A controller in a cabinet door shows its readings on a small glass display. A clear window must close the opening in the controller's front bezel and protect the display.

- The opening is 57 mm wide and 27 mm high, with corners rounded to 1 mm, and the bezel's wall is 2 mm thick there. The window goes in from behind and rests against the bezel's flat inner side.
- The display's glass lies 1.2 mm behind that inner side. The window must not press on it.
- A rib inside the bezel runs across 28 mm below the opening's middle.
- The readings must be legible from the front, over the whole opening.
- The room is dusty. People touch the front and may knock against it.
- 600 windows a year.

The window needs to be clear, tough and thin. I choose polycarbonate, because it does not splinter when someone knocks against the front.

There is 1.2 mm between bezel and display. A plain 1 mm sheet would leave 0.2 mm, less the film of glue. Less than 9 N from a fingertip in the middle bends such a sheet by 0.2 mm, even with its edges held stiffly, and presses it on the display. So the window is milled from 3 mm sheet. Its middle of 56.6 x 26.6 mm, with corners rounded to 1 mm, keeps the full 3 mm and passes through the opening with 0.2 mm to spare on every side. It stands 0.5 mm out of the wall, level with the bezel's rim. The border behind the wall is only 0.5 mm thick, which leaves 0.7 mm before the display, or 0.6 mm with a film of glue of 0.1 mm.

The window bends by only about 0.1 mm under 50 N. The bezel's thin wall gives by some 0.2 mm or more under the same push, perhaps by all the 0.5 mm that is left. So I ask the bezel's designer for a collar close round the display, whose glass is 70 x 38 mm: 71 x 39 mm inside and 9.5 mm high, so that it stands on the display's circuit board. The wall within the collar then gives by about 0.1 mm, and window and wall together by about 0.2 mm of the 0.6 mm. Without the collar a hard push may still reach the display.

The window is 65 x 35 mm, 4 mm larger than the opening on every side. This border takes the glue that closes the joint against dust, and it hides the outer edge, which the milling cutter leaves dull. The lower edge stays about 10 mm clear of the rib. The corners are rounded to 2 mm.

A flat piece without any features could be laser cut from sheet. With its thick middle the window is milled, outline and step alike. Only the border's front is cut down, so both faces of the middle stay as clear as the sheet. At 600 a year a mould would take years to pay.

The model, in CadQuery:

```python
"""Display window."""

import cadquery as cq

DISPLAY = (57, 27)
WINDOW_T = 0.5  # the border, glued behind the bezel's wall
SHEET_T = 3  # the middle, which keeps the sheet's full thickness
PLAY = 0.2  # round the middle in the opening

middle = (
    cq.Workplane("XY")
    .workplane(offset=WINDOW_T)
    .rect(DISPLAY[0] - 2 * PLAY, DISPLAY[1] - 2 * PLAY)
    .extrude(SHEET_T - WINDOW_T)
    .edges("|Z")
    .fillet(1)
)

result = (
    cq.Workplane("XY")
    .rect(DISPLAY[0] + 8, DISPLAY[1] + 8)
    .extrude(WINDOW_T)
    .edges("|Z")
    .fillet(2)
    .union(middle)
)
```
